- Keeps hair and grit out of the plain bearing above a floor robot's side brush.
- Shaft: nylon, 7.96 mm in diameter, upright, turning at 130 rpm.
- Above: the bearing's fixed nose, a flat ring with an outside diameter of 12.4 mm.
- Below: the brush's hub, flat, 13.6 mm in diameter, turning with the shaft. It stands 1.5 mm from the nose.
- Round about: a hole of 20 mm in the robot's belly.
- The drive is weak, so drag must stay small.
- The user pulls the brush off now and then; whatever fills the gap should stay on the shaft or slip back on by hand.
- Dust, hair and some damp.
- 200,000 a year.

A rubber lip would seal better, but it would drag on a weak motor and need a groove. Felt catches fibres and grit and runs dry, so a plain ring is enough.

It is 1.5 mm thick, the same as the gap, so it touches nose and hub without being squeezed. The 8 mm bore lies close round the 7.96 mm shaft and lets the ring slip on by hand.

The outside is 14 mm, a little more than both the nose and the hub. Hair wound round the hub therefore meets felt before it finds the gap, and 3 mm is still free to the edge of the belly's hole.

The ring is cut from sheet on a steel-rule die. The felt will pack down and fill with dust in time, and then it is simply replaced.

The model, in CadQuery:

```python
"""Felt washer."""

import cadquery as cq

outer = 14
wire = 3
length = 1.5

result = (
    cq.Workplane("XY")
    .circle(outer / 2)
    .circle(outer / 2 - wire)
    .extrude(length)
)
```
